The sawn ends of a ceiling rail look unfinished and have sharp edges at the height where fitters reach. Close them.

From the middle of the rail's underside, its profile is 65 mm wide and 66 high, with lower corners of R12 and upper ones of R2. A rib 32 wide continues up to 76, with R1 corners. A stop block inside the rail ends flush with it and offers two M5 threads, 11 deep, at 12 mm to each side and 23 up.

The stop takes the carriage's blows, so your part sees only knocks and cleaning cloths. Keep within 10 mm beyond the rail's end. Each rail has two ends: 120 a year.

Nothing loads this cover, so a flat plate is enough. It is laser cut from 1.9 mm 5052 sheet, stiff enough against a knock, and needs no tool.

The outline repeats the rail's profile exactly, rib included. A larger plate would leave a lip that catches the cloth, and a smaller one would show the sawn edge. It also shuts the rail's openings.

Two 5.5 mm holes pass the M5 screws and leave 0.25 mm all round to line the plate up. A 10 mm screw still reaches 8.1 mm into the stop's thread. Tumbling takes off the laser's burr, and white powder coat stands up to wiping.

The model, in CadQuery:

```python
"""End cap."""

import cadquery as cq

CLEAR = {2: 2.4, 3: 3.4, 4: 4.5, 5: 5.5, 6: 6.6, 8: 9, 10: 11}  # clearance holes
RAIL_W = 65
RAIL_H = 76
RAIL_SIDE_H = 66
RAIL_R = 12
RAIL_FLANGE = 6
TEE_OUT = 32
CAP_T = 1.9
CAP_SCREW_Y = 12


def rail_outline():
    a, tee = RAIL_W / 2, TEE_OUT / 2
    return [(a, 0), (a, RAIL_SIDE_H), (tee, RAIL_SIDE_H), (tee, RAIL_H), (-tee, RAIL_H), (-tee, RAIL_SIDE_H), (-a, RAIL_SIDE_H), (-a, 0)]


BUFFER_Z = 17

cap = (
    cq.Workplane("XY")
    .polyline(rail_outline())
    .close()
    .extrude(CAP_T)
    # tee corners
    .edges("|Z")
    .filter(lambda e: abs(e.Center().x) < RAIL_W / 2 - 1)
    .fillet(1)
    # bottom corners
    .edges("|Z and <Y")
    .fillet(RAIL_R)
    # shoulders
    .edges("|Z")
    .filter(lambda e: abs(e.Center().x) > RAIL_W / 2 - 1 and e.Center().y > RAIL_SIDE_H - 1)
    .fillet(2)
    # screw holes
    .faces(">Z")
    .workplane(origin=(0, 0, 0))
    .pushPoints([(y, RAIL_FLANGE + BUFFER_Z) for y in (-CAP_SCREW_Y, CAP_SCREW_Y)])
    .hole(CLEAR[5])
)

result = cap
```
